- Marks the top of a small servo used outdoors in model cars and boats.
- Sits in a flat moulded ABS recess, 15 x 10.2 mm with 0.5 mm corner radii and 0.6 mm deep. Datum: the recess's centre and floor.
- It must stay below the recess's rim, so that fingers and mud don't lift its edge.
- Applied by hand after the servo has passed its test; it carries no load.
- Splashes, sunlight, grease from fingers, 0 to 40 °C.
- 100,000 a year.

A sticker is enough here, since nothing loads it and it goes on last. Self-adhesive PET film doesn't swell when wet as paper would, and an etched flexible die cuts it in one pass, to about 0.05 mm. A steel-rule die can stray by 0.25 mm, and a label of 15.05 x 10.25 mm wouldn't lie flat in the recess.

I make it 14.8 x 10 mm, which leaves 0.1 mm on every side for placing by hand. The corners have a 0.5 mm radius: they follow the recess's corners and give no sharp point to peel. At 0.15 mm thick it lies 0.45 mm below the rim.

CAD program (FreeCAD, mm):

```python
"""Label."""

import FreeCAD as App
import Part
from FreeCAD import Vector

label_w = 14.8
label_l = 10
label_t = 0.15
label_r = 0.5

label = Part.makeBox(label_w, label_l, label_t, Vector(-label_w / 2, -label_l / 2, 0))
corners = [e for e in label.Edges if abs(e.BoundBox.ZLength - label_t) < 0.01]
label = label.makeFillet(label_r, corners)

result = label
Part.show(result)
```
